- One of two side walls of a free-standing operator's console.
- Folded front and back skins of 2 mm sheet run between the side walls, which stand 366 mm apart. The middle of the skins follows these points (depth from the back, height above the floor, in mm): (0, 6), (0, 480), (250, 570), (250, 825), (−65, 1165), (20, 1220), (400, 815), (400, 6).
- A 6 mm base plate lies between the walls at floor level, under the skins.
- The skins carry a 4.2 kg screen, buttons and a small door. People lean on the console.
- Workshop dust; edges are within reach of hands.
- 400 a year.

The side wall gives the console its shape: both skins and the base plate are welded to it, so its outline has to follow theirs. A flat laser-cut plate does this without a single bend, and one shape serves left and right.

I draw the outline 4 mm outside the middle of the skins. That leaves 3 mm beyond their outer faces, a small ledge all round on which to set the skins and run the weld. It also hides small errors in the folds. At the foot the plate ends at floor level.

The material is DC01, 2 mm thick like the skins, so both sides of the weld heat evenly. The folded skins stiffen it along the whole edge, which is enough for the screen and for people leaning on it. Stiffness doesn't keep the console upright, though: it weighs about 41 kg and its foot is 370 mm wide, so 41 × 9.81 × 0.185 = 74 N m tips it sideways, a push of only 60 N at the top. Before anyone leans on it, it must be bolted to the floor. I ask the base plate's designer for four 12 mm holes, each 40 mm in from the plate's edges, for M10 anchors; their nuts are within reach through the small door. If someone leans on the top with 300 N, 1.22 m up, the two anchors on the far side hold (300 × 1.22 − 74) / 0.328 = 890 N between them, which is little for M10 in sound concrete. The side wall stays as it is for this, since it is welded to the base plate and ends level with it at the floor. All corners are rounded to 4 mm for hands and for the powder coat. That rounds the outline only: the laser leaves the long edges square, and they stand 3 mm proud of the skins where hands reach them. So both edges are deburred and rounded to 0.5 mm all round before the wall is welded and coated. The ledge keeps 2.5 mm of flat for the weld.

The part in CadQuery (millimetres):

```python
"""Console side."""

import cadquery as cq

CONSOLE_T = 2
EDGE_R = 0.5  # on both long edges, which hands reach
CONSOLE_BACK = [(0, 6), (0, 480), (250, 570), (250, 825), (-65, 1165)]
CONSOLE_FRONT = [(400, 6), (400, 815), (20, 1220), (-62, 1168)]


def beside(line, by):
    """The line moved to its left."""
    ways = [(cq.Vector(b) - cq.Vector(a)).normalized() for a, b in zip(line, line[1:])]
    lefts = [cq.Vector(-w.y, w.x) for w in [ways[0], *ways, ways[-1]]]
    return [
        (cq.Vector(p) + (a + b) * (by / (1 + a.dot(b)))).toTuple()[:2]
        for p, a, b in zip(line, lefts, lefts[1:])
    ]


line = [(CONSOLE_BACK[0][0], 0), *CONSOLE_BACK[1:], *CONSOLE_FRONT[2:0:-1], (CONSOLE_FRONT[0][0], 0)]

wall = (
    cq.Workplane("XY")
    .polyline(beside(line, 4))
    .close()
    .extrude(CONSOLE_T)
    .edges("|Z")
    .fillet(4)
    .faces("|Z")
    .edges()
    .fillet(EDGE_R)
)

result = wall
```
